We need the cylinder that carries the paper chart in a level recorder. A small float turns it, so it should be light.

The sheet is 0.2 mm thick and 266 mm wide, and its grid is 304.8 mm round. Measured over the paper, the circumference must match that within 1%. From the cylinder's left end, the sheet starts at 0 and a 2 mm locating pin stands out through the surface at 2.5 mm. The pin is held in the left end piece. Garter springs squeeze the sheet at 5.5 mm and at 263.5 mm.

An end piece with a bearing enters each end by 8 mm and is bonded in; both will be turned to suit the bore. The right-hand end piece's shoulder must lie 270 mm from the left one's. Damp air, and handling at each chart change. 300 a year.

A length of drawn 6063-T6 aluminium tube needs only sawing and one hole. At 97 mm outside, the circumference over the paper is π × 97.4 = 306.0 mm, which is 0.4% over the grid and inside the 1%.

The wall is 1.5 mm. The tube then weighs π × 95.5 × 1.5 × 270 mm³ × 2.7 g/cm³ = 0.33 kg; a 3 mm wall would nearly double that, and the float has to start and stop it along with the rest of the drive. The bonded end pieces stiffen both ends, which is where the garter springs squeeze.

It is sawn to 270 mm, so the end pieces' shoulders seat on its ends and the 266 mm sheet has 4 mm to spare. The single hole is 2.1 mm, 2.5 mm from the left end, and lets the 2 mm pin pass into the end piece behind it.

The model, in CadQuery:

```python
"""Drum tube."""

import cadquery as cq

DRUM_D = 97
DRUM_WALL = 1.5
DRUM_L = 270
CHART_PIN_AT = 2.5

tube = cq.Workplane("XY").circle(DRUM_D / 2).circle(DRUM_D / 2 - DRUM_WALL).extrude(DRUM_L)

chart_pin_hole = (
    cq.Workplane("YZ", origin=(DRUM_D / 2, 0, CHART_PIN_AT))
    .circle(2.1 / 2)
    .extrude(-3)
)

result = tube.cut(chart_pin_hole)
```
